Two links of a robot arm meet at a round seam and must be clamped together from outside, after they have met and with wires already running through them. Take the seam as z = 0; sizes in mm.

- Lower rim: 111 diameter, 2 thick at its edge. Its underside slopes away at 20° to a groove of 105 diameter.
- Upper rim: 111 diameter, 3 thick, flat on top, with the same groove and a shoulder at z = 6.
- A housing that doesn't turn with the joint has its face at z = -6.
- Outside diameter flush with the neighbours' 134.
- Torque across the seam: 175 N m steady, 400 N m at peak, carried by friction.
- It stays in sight, among weld spatter, and comes off with a hex key.
- 160 such joints a year.

A closed ring can't pass over links that are already joined, so the clamp is in two halves. I make them alike, each with a screw seat at one end and a thread at the other, so 320 pieces a year share one drawing.

Both are turned from 7075-T6 tube as one ring, then slit, drilled, tapped, polished and chrome plated. Its inner groove has one flat side and one 20° flank. Closing the 2 mm split pulls the rims together. There is 0.3 mm of air a side behind the rims, so the flank bears before the groove's floor does.

M4 × 20 screws at 3.6 N m pull with 3.6 / (0.2 × 0.004) = 4.5 kN. They have 9 mm of thread, 2.25 diameters. Round the ring that presses inward with 2π × 4.5 = 28.3 kN in all. At a friction of 0.15, or 8.5°, the wedge makes of it 28.3 / (tan 28.5° + 0.15) = 41 kN across the seam.

The rims' faces meet from 97 to 111 diameter, at a mean radius of 52 mm, and hold 0.15 × 41 × 52 = 320 N m. The ring grips both rims with the same force at 54 mm, and carries another 330 N m past the seam. Friction along the groove lowers the screws' pull to 71 % on average, which leaves 0.71 × 650 = 460 N m. That covers the steady torque, and the 400 N m peak with 15 % to spare. At a friction of 0.1 it would be about 390 N m, so rims and ring go together free of grease.

The ring is 11 mm wide. It stands 0.7 mm off the fixed housing and 0.3 mm off the shoulder.

CAD program (CadQuery, mm):

```python
"""Large joint ring."""

import math
import cadquery as cq

PITCH = {2: 0.4, 3: 0.5, 4: 0.7, 5: 0.8, 6: 1.0, 8: 1.25, 10: 1.5, 12: 1.75, 16: 2.0}
CLEAR = {3: 3.4, 4: 4.5, 5: 5.5, 6: 6.6, 8: 9.0, 10: 11.0}
GAP = 1  # running gap at each joint line
# a joint ring is a clamp in two halves, whose sloping flank draws a link onto its output; M3 at 1.8 N m (1.1 in the wrist), M4 at 3.6 N m
FLANK, AIR, SPLIT = 20, 0.3, 2

RING = 134  # outside of the joint line
RING_W = 11
RIM = 111  # outside of the two rims that the ring clamps
GRIP = (3, 2, 3)  # their height, and the thickness of the output's and of the link's
RING_SCREW = (4, 20, 10)  # thread, length, seat of its head off the split

flange_top = GAP + RING_W
seam = GAP + (RING_W - 1) / 2
groove = RIM - 2 * GRIP[0]


def tan(degrees):
    return math.tan(math.radians(degrees))


def flank(d):
    """The height at diameter d of the sloping back of an output's rim."""
    return seam - GRIP[1] - (RIM - d) / 2 * tan(FLANK)


def ring_profile():
    lip, floor, back = groove + 2 * AIR, RIM + 2 * AIR, seam + GRIP[2]
    low, top = GAP - AIR, flange_top - AIR
    r, chamfer = RING / 2, 0.3
    return cq.Workplane("XZ").polyline([
        (lip / 2, low),
        (r - chamfer, low),
        (r, low + chamfer),
        (r, top - chamfer),
        (r - chamfer, top),
        (lip / 2, top),
        (lip / 2, back),
        (floor / 2, back),
        (floor / 2, flank(floor)),
        (lip / 2, flank(lip)),
    ]).close()


def make_joint_ring():
    """One of its two like halves. z = 0 is the fixed housing's face; the seam lies at z = 6."""
    d, length, head = RING_SCREW
    ring = ring_profile().revolve(180, (0, 0, 0), (0, 1, 0))
    ring = ring.cut(cq.Workplane("XY").box(2 * RING, SPLIT / 2, flange_top, centered=(True, False, False)))

    # The seat of the screw at one end of a half, and the mouth of the thread at the other.
    r, z = (RIM + 2 * AIR + RING) / 4, GAP - AIR + RING_W / 2
    seat = cq.Plane(origin=(r, head, z), xDir=(1, 0, 0), normal=(0, 1, 0))
    mouth = (-r, SPLIT / 2, z)

    # the head's pocket is open to the outside
    pocket = cq.Workplane(seat).center(d, 0).slot2D(4 * d, 2 * d).extrude(RING / 2)
    clearance = cq.Workplane(seat).circle(CLEAR[d] / 2).extrude(-head)

    depth = length - head - SPLIT / 2 + 1
    core, floor = d - PITCH[d], depth + 2 * PITCH[d]
    thread = (
        cq.Workplane("XY", origin=mouth)
        .polyline([
            (0, 0),
            (d / 2, 0),
            (d / 2, depth),
            (core / 2, depth),
            (core / 2, floor),
            (0, floor + 0.3 * core),
        ])
        .close()
        .revolve(360, (0, 0, 0), (0, 1, 0))
    )
    return ring.cut(pocket).cut(clearance).cut(thread)


result = make_joint_ring()
```
